The job is to take 0.15 N m from a brass wheel and drive a larger steel wheel at 3.7:1, turning at up to 700 rpm on a fixed, hardened pin of 1.50 mm in grease. Heights start at the plastic face on which this gear stands: the brass wheel's hub lies at 0.3 to 2.1 mm, the steel wheel (37 teeth, module 0.4, 25 degrees, shift -0.25, at 9.4 mm centres) at 2.65 to 4.25 mm, and a second fixed face at 4.7 mm limits the end play. The brass wheel must stay centred and can't slip at stall, and 60,000 sets a year go into small servos.

For 3.7:1 against 37 teeth it has ten. On a 2 mm pitch radius, 0.15 N m makes 75 N at the tooth, so it is 42CrMo4, turned, reamed, hobbed and then hardened. With 25 degree flanks, ten teeth need a shift of about 0.11 to avoid undercut. I use 0.25, which cancels the wheel's -0.25 and keeps the 9.4 mm centres.

The same ten teeth also drive the brass wheel. Over the lower 2.1 mm they are turned down to 4.4 mm, and they key into slots in its hub. One hobbing pass cuts both lengths, and the step up to the full 4.96 mm gives the hub a shoulder.

The full teeth are 2.4 mm long and cover the steel wheel with room at both sides. The total of 4.5 mm leaves 0.2 mm of end play. The bore is 1.53 mm, for a running fit, and 0.8 mm of steel remains under the tooth roots.

CAD program (FreeCAD, mm):

```python
"""Second pinion."""

import FreeCAD as App
import Part
from FreeCAD import Vector
from math import acos, cos, degrees, pi, radians, sin, tan

LEAD_IN = 0.3


class Teeth:
    def __init__(self, module, count, shift, backlash, angle=20, trim=0):
        self.module = module
        self.count = count
        self.shift = shift
        self.backlash = backlash
        self.angle = angle
        self.trim = trim  # turned off the tips, on the diameter, so that they keep a land

    @property
    def tip_d(self):
        return self.module * (self.count + 2 + 2 * self.shift) - self.trim

    @property
    def root_d(self):
        return self.module * (self.count - 2.5 + 2 * self.shift)

    @property
    def base_d(self):
        return self.module * self.count * cos(radians(self.angle))

    def half_tooth(self, d):
        """Half the angle that a tooth covers at diameter d."""
        pressure = radians(self.angle)
        thickness = self.module * (pi / 2 + 2 * self.shift * tan(pressure)) - self.backlash
        roll = acos(min(self.base_d / d, 1))
        return degrees(thickness / (self.module * self.count) + tan(pressure) - pressure - tan(roll) + roll)


class Stub:
    """A pinion's teeth, turned down, key into the broached bore of its wheel, which is centred on their tips."""
    def __init__(self, d, length):
        self.d = d
        self.length = length


PINION_2 = Teeth(0.4, 10, 0.25, 0, 25, 0.04)
PINION_2_L = 2.4
STUB_2 = Stub(4.4, 2.1)
EDGE = 0.1
BORE_LEAD = 0.15
END_PIN = (1.5, 9.8)
GEAR_PLAY = 0.03


def polar(r, angle, z):
    return Vector(r * cos(radians(angle)), r * sin(radians(angle)), z)


def half_section(*corners):
    """A turned outline from (diameter, z) corners, ready to revolve about z."""
    points = [Vector(d / 2, 0, z) for d, z in corners]
    return Part.Face(Part.makePolygon(points + points[:1]))


def through_bore(d, length):
    """The half section of a small bore with a lead-in at both ends."""
    mouth = d + 2 * BORE_LEAD
    lead = (mouth - d) / 2
    return half_section((0, 0), (mouth, 0), (d, lead), (d, length - lead), (mouth, length), (0, length))


def toothed(teeth, z, tip_d):
    """An involute outline at height z, with a tooth on +x."""
    foot_d = max(teeth.base_d, teeth.root_d)
    flank = [foot_d, foot_d + 0.4 * (tip_d - foot_d), tip_d]
    pitch, foot = 360 / teeth.count, teeth.half_tooth(foot_d)
    tip = teeth.half_tooth(tip_d)
    edges = []
    for k in range(teeth.count):
        at = k * pitch
        rising = [polar(d / 2, at - teeth.half_tooth(d), z) for d in flank]
        falling = [polar(d / 2, at + teeth.half_tooth(d), z) for d in reversed(flank)]
        if foot_d > teeth.root_d:
            edges.append(Part.LineSegment(polar(teeth.root_d / 2, at - foot, z), rising[0]).toShape())
        edges.append(Part.Arc(*rising).toShape())
        edges.append(Part.Arc(*[polar(tip_d / 2, at + a, z) for a in (-tip, 0, tip)]).toShape())
        edges.append(Part.Arc(*falling).toShape())
        if foot_d > teeth.root_d:
            edges.append(Part.LineSegment(falling[-1], polar(teeth.root_d / 2, at + foot, z)).toShape())
        edges.append(Part.Arc(*[polar(teeth.root_d / 2, at + a, z) for a in (foot, pitch / 2, pitch - foot)]).toShape())
    return Part.Face(Part.Wire(edges))


teeth = PINION_2
length = PINION_2_L
stub = STUB_2
pin = END_PIN

top = stub.length + length
origin, axis = Vector(0, 0, 0), Vector(0, 0, 1)

section = half_section((0, 0), (stub.d - 2 * BORE_LEAD, 0), (stub.d, LEAD_IN), (stub.d, stub.length), (teeth.tip_d, stub.length),
                       (teeth.tip_d, top - EDGE), (teeth.tip_d - 2 * EDGE, top), (0, top))
# the seam of the turned blank lies in a gap between two teeth
blank = section.rotated(origin, axis, 180 / teeth.count).revolve(origin, axis, 360)
part = blank.common(toothed(teeth, 0, teeth.tip_d + teeth.module / 10).extrude(Vector(0, 0, top)))
part = part.cut(through_bore(pin[0] + GEAR_PLAY, top).revolve(origin, axis, 360))

result = part.removeSplitter()
Part.show(result)
```
